The swinging arm of a tracked vehicle is a frame of two 8 mm plates, with a belt running round between them. Eight of these distance pieces tie the plates together.

- The plates' inner faces are 88 mm apart and must be parallel.
- Each plate is fixed by one M10 screw through an 11 mm hole; the screws reach up to 20 mm in, and those of one plate come out for belt changes.
- When the tip is pushed sideways, each piece sees up to 1.2 kN across its axis.
- A 15 mm wide plastic belt guide is pushed onto the middle of some of them.
- The belt's inner lugs pass no nearer than 25 mm to the axis.
- Exposed to mud and water; mass counts at the end of an arm.

Yearly need: 960.

At 960 a year this has to be a quick lathe job: a plain round bar, turned half from each end, tapped and painted. The material is 6061, for its low mass.

Length is 88 mm, and the two end faces set the plates parallel. The diameter is 22 mm, which leaves 6 mm round each M10 thread and a shoulder wider than the plate's 11 mm hole.

With both ends held by the plates, 1.2 kN bends the bar with 1,200 x 44 = 53,000 N mm. At the threaded end that is about 53 MPa, well under what 6061-T6 takes.

Threads are 22 mm deep, over twice their diameter, because aluminium threads that are opened often need the length. Their core holes end 35 mm apart, so the middle stays solid under the belt guide. Chamfers of 0.5 mm keep burrs off the seats.

CAD program (build123d, mm):

```python
"""Flipper spacer."""

import math
from build123d import *

PLATE_GAP = 88
SPACER_D, SPACER_THREAD = 22, 22
PITCH = {3: 0.5, 4: 0.7, 5: 0.8, 6: 1, 8: 1.25, 10: 1.5, 12: 1.75, 20: 1.5}
CORE = {3: 2.5, 4: 3.3, 5: 4.2, 6: 5, 8: 6.8, 10: 8.5, 12: 10.2}
DOWN = (Align.CENTER, Align.CENTER, Align.MAX)


def chamfered(steps):
    """A lathe contour: (diameter, z) or (diameter, z, chamfer), from one end face to the other."""
    points = []
    for k, (d, z, *c) in enumerate(steps):
        if not c:
            points.append((d, z))
            continue
        for other in (k - 1, k + 1):
            if 0 <= other < len(steps):
                run = math.hypot((steps[other][0] - d) / 2, steps[other][1] - z)
                points.append((d + (steps[other][0] - d) * abs(c[0]) / run, z + (steps[other][1] - z) * abs(c[0]) / run))
            else:
                points.append((d - 2 * c[0], z))  # on an end face; a bore's mouth has a negative chamfer
    return points


def half_section(outside, inside=None):
    """What is revolved about Z."""
    inside = chamfered(inside) if inside else [(0, outside[0][1]), (0, outside[-1][1])]
    with BuildSketch(Plane.XZ) as sketch:
        with BuildLine():
            Polyline(*[(d / 2, z) for d, z in chamfered(outside) + inside[::-1]], close=True)
        make_face()
    return sketch.sketch


def tapped(d, depth):
    """A blind thread, with its core hole three pitches deeper, below each active location."""
    Cylinder(d / 2, depth, align=DOWN, mode=Mode.SUBTRACT)
    Cylinder(CORE[d] / 2, depth + 3 * PITCH[d], align=DOWN, mode=Mode.SUBTRACT)


FLIPPER_SPACER = ([(SPACER_D, 0, 0.5), (SPACER_D, PLATE_GAP, 0.5)],)
shape = FLIPPER_SPACER
d = 10
depth = SPACER_THREAD

with BuildPart() as bar:
    revolve(half_section(*shape), Axis.Z)
    with Locations(Pos(0, 0, shape[0][-1][1]), Rot(180, 0, 0)):
        tapped(d, depth)

result = bar.part
```
